- Carries the pivot of a small bell crank that sets a tail rotor's pitch.
- Datum: the tail gear case's centre plane, with y to the left. The bracket hangs under a flat boss on the case, 12 mm wide, which ends at y 20.
- The boss has two M3 threads, 6 mm deep, at y 3 and y 13.
- The crank turns on a shoulder screw at y 40, level with the boss's face. The screw's M3 thread is 5 mm long and points down.
- A pushrod loads the crank with 43 N fore and aft, 11 mm above the boss's face. The crank answers with 39 N sideways.
- The load reverses constantly. Any give here is lost pitch control.
- Open to rain. 20 a year.

This is a short cantilever, and it should be stiff and plain. I cut it by laser from 4.76 mm 6061-T6 plate, tap one hole and anodise it.

The thickness comes from the pivot. The shoulder screw has 5 mm of thread, and 4.76 mm of plate uses nearly all of it, about nine turns. The same thickness leaves an M3 x 10 screw 5.2 mm of thread in the case, within its 6 mm.

The plate is 12 mm wide to match the boss, and 49 mm long, which leaves 6 mm beyond the outer holes. Fore and aft, 43 N acts 27 mm from the nearer screw. That gives 1,161 N mm on a section modulus of 112 mm³ across the 3.4 mm hole, or about 10 MPa. The rod pulls 13.5 mm above the plate's middle, which adds about 8 MPa of twist. Stress is low, so the size serves stiffness. The corners have a 5 mm radius.

The part in CadQuery (millimetres):

```python
"""Crank bracket."""

import cadquery as cq

CLEAR = {3: 3.4, 4: 4.5, 5: 5.5, 6: 6.6}
SLIDER_Y = 40
CRANK_SCREWS = (3, 13)
CRANK_BRACKET_T = 4.76

y0, y1 = CRANK_SCREWS[0] - 6, SLIDER_Y + 6

bracket = (
    cq.Workplane("XY")
    .center(0, (y0 + y1) / 2)
    .rect(12, y1 - y0)
    .extrude(CRANK_BRACKET_T)
    .edges("|Z")
    .fillet(5)
)
bracket = bracket.cut(
    cq.Workplane("XY")
    .pushPoints([(0, y) for y in CRANK_SCREWS])
    .circle(CLEAR[3] / 2)
    .extrude(CRANK_BRACKET_T)
)
bracket = bracket.cut(
    cq.Workplane("XY").center(0, SLIDER_Y).circle(3 / 2).extrude(CRANK_BRACKET_T)
)

result = bracket
```
